- Carries and turns a drive wheel in a toy robot's foot. The same gear unit goes into left and right feet, so the wheel may sit on either end.
- Datum: middle of the gear unit, x along the axle.
- Bearings: plain 2.1 mm plastic bores, from x = 2.9 to 9 and from −5.4 to −9.
- Clutch: pressed on, bore 2.45 mm, from x = −4.4 to 1.2; it needs a firm stop at −4.4.
- Loose gear: bore 2.1 mm, from x = 1.3 to 2.7.
- Wheel: pressed on, bore 1.95 mm; the floor of its bore is 13.5 mm from the datum.
- Loads: 40 mN·m of torque; 110 N across the axle, 2.55 mm outside either bearing face.
- 157 rpm, greased; 200,000 a year.

The 110 N load decides the steel. On a 2 mm journal it gives 110 × 2.55 / 0.785 = 357 MPa, too near the yield of soft wire, so the axle is 23MnB4 and hardened.

At 200,000 a year it is cold headed: both journals are extruded from the wire and the collar is upset, with no chips to pay for.

The axle is 27 mm long and reaches 13.5 mm to each side, so a wheel goes home on either end. The journals are 2 mm, with 0.1 mm of play in their bores. The clutch's seat is 2.5 mm, so the clutch slides over the journal and grips only at the end of its way. It stops on the collar, 3.6 mm across and 0.8 mm thick, which also runs 0.2 mm from the bearing.

The seat and both ends are knurled, so that the plastic parts carry 40 mN·m without slipping. Small bevels lead them on.

CAD program (CadQuery, mm):

```python
"""Drive axle. Hardened, and knurled on the seat and on both ends: one gearbox serves either foot, and takes the wheel on its outer end.

It is drawn along z, which is the brief's x, from the same datum.
"""

import cadquery as cq

LEAD_IN = 0.45
GEAR_BACK = -4.4
PIN_D = 2
AXLE_LONG, AXLE_SEAT_D, AXLE_SEAT_END, AXLE_COLLAR_D, AXLE_COLLAR_T = 27, 2.5, 0.7, 3.6, 0.8
PIN_CHAMFER = 0.2


def axle_profile():
    """Radii and heights: two journals, and between them the collar and the clutch's seat."""
    end, r, seat, collar, back = AXLE_LONG / 2, PIN_D / 2, AXLE_SEAT_D / 2, AXLE_COLLAR_D / 2, GEAR_BACK - AXLE_COLLAR_T
    return [(0, -end), (r - PIN_CHAMFER, -end), (r, PIN_CHAMFER - end), (r, back), (collar, back), (collar, GEAR_BACK), (seat, GEAR_BACK),
            (seat, AXLE_SEAT_END), (r, AXLE_SEAT_END + LEAD_IN), (r, end - PIN_CHAMFER), (r - PIN_CHAMFER, end), (0, end)]


result = cq.Workplane("XZ").polyline(axle_profile()).close().revolve(360, (0, 0, 0), (0, 1, 0))
```
